A cable chain needs its still end held out beside a linear stage. One arm should do this in two places on a gantry, so we need 200 a year.

x is from the stage's middle toward the chain. M6 screws come down at x ±12.5 in both places.
- Place one: under a stage 64 mm wide. The screws reach 8 mm in, and the chain end stands on the arm's upper face.
- Place two: under a flat bridge plate. The screws reach 6.5 mm in, and the chain end hangs from the arm's lower face, which must lie 12.7 mm below the plate to suit the chain's bend.

The chain end is 38.2 mm wide, centred at x 81.5, with M3 screws at x 92.5 and 70.5 that reach 3.5 mm in. A wider chain uses 92.5 and 50.5. Allow for a 20 N tug. Length is free up to 115 mm from the middle.

In one place the chain sits on the face that is bolted up; in the other it hangs from the opposite one. So the M6 threads go right through, and the arm can be turned over. The three M3 threads are needed in one face only and stop 6.5 mm deep.

The second place sets the thickness at 12.7 mm. With 25 mm of width the arm is far from its limit: a 20 N tug gives 20 × (81.5 − 12.5) = 1,380 N mm, and across the M6 hole 1,380 / (19 × 12.7² / 6) = 2.7 MPa.

It reaches x 101, just past the chain end's edge at 100.6, and ends at x −32, flush with the stage's far side. It is 6061-T6 flat bar, milled in two set-ups and anodised, with clipped corners.

CAD program (FreeCAD, mm):

```python
"""Fixed chain plate."""

import FreeCAD as App
import Part
from FreeCAD import Vector

GRID = 25
PITCH = {2: 0.4, 2.5: 0.45, 3: 0.5, 6: 1}
CLIP, CLIP_R = 5.5, 2  # the clipped corners
STAGE_W = 64
CHAIN_OFF = 81.5
END_HOLE_SPAN = 22
WIDE_HOLE_SPAN = 42
CHAIN_TAPS = [CHAIN_OFF + END_HOLE_SPAN / 2 - s for s in (0, END_HOLE_SPAN, WIDE_HOLE_SPAN)]
ARM_REACH = 101  # from the stage's middle
ARM_W = 25
ARM_T = 12.7
ARM_TAPS = [(-GRID / 2, 0), (GRID / 2, 0)]
BRACKET_THREAD = 6.5


def drill(shape, points, d, depth):
    holes = [Part.makeCylinder(d / 2, depth, Vector(x, y, 0), Vector(0, 0, -1)) for x, y in points]
    return shape.cut(holes)


def tap_blind(shape, points, m, depth):
    """A thread, with its core hole two pitches deeper."""
    shape = drill(shape, points, m, depth)
    return drill(shape, points, m - PITCH[m], depth + 2 * PITCH[m])


def clipped_end(x, width, way, clip=CLIP):
    """The corners of a plate's end at x, which faces the given way along x."""
    return [Vector(x - way * dx, way * y, 0) for dx, y in ((clip, -width / 2), (0, clip - width / 2), (0, width / 2 - clip), (clip, width / 2))]


def chain_plate_outline():
    return clipped_end(ARM_REACH, ARM_W, 1) + clipped_end(-STAGE_W / 2, ARM_W, -1)


corners = chain_plate_outline()
plate = Part.Face(Part.makePolygon(corners + corners[:1])).extrude(Vector(0, 0, -ARM_T))
upright = [e for e in plate.Edges if abs(e.CenterOfMass.z + ARM_T / 2) < 1e-6]
plate = plate.makeFillet(CLIP_R, upright)
plate = drill(plate, ARM_TAPS, 6, ARM_T)
plate = tap_blind(plate, [(x, 0) for x in CHAIN_TAPS], 3, BRACKET_THREAD)

result = plate
Part.show(result)
```
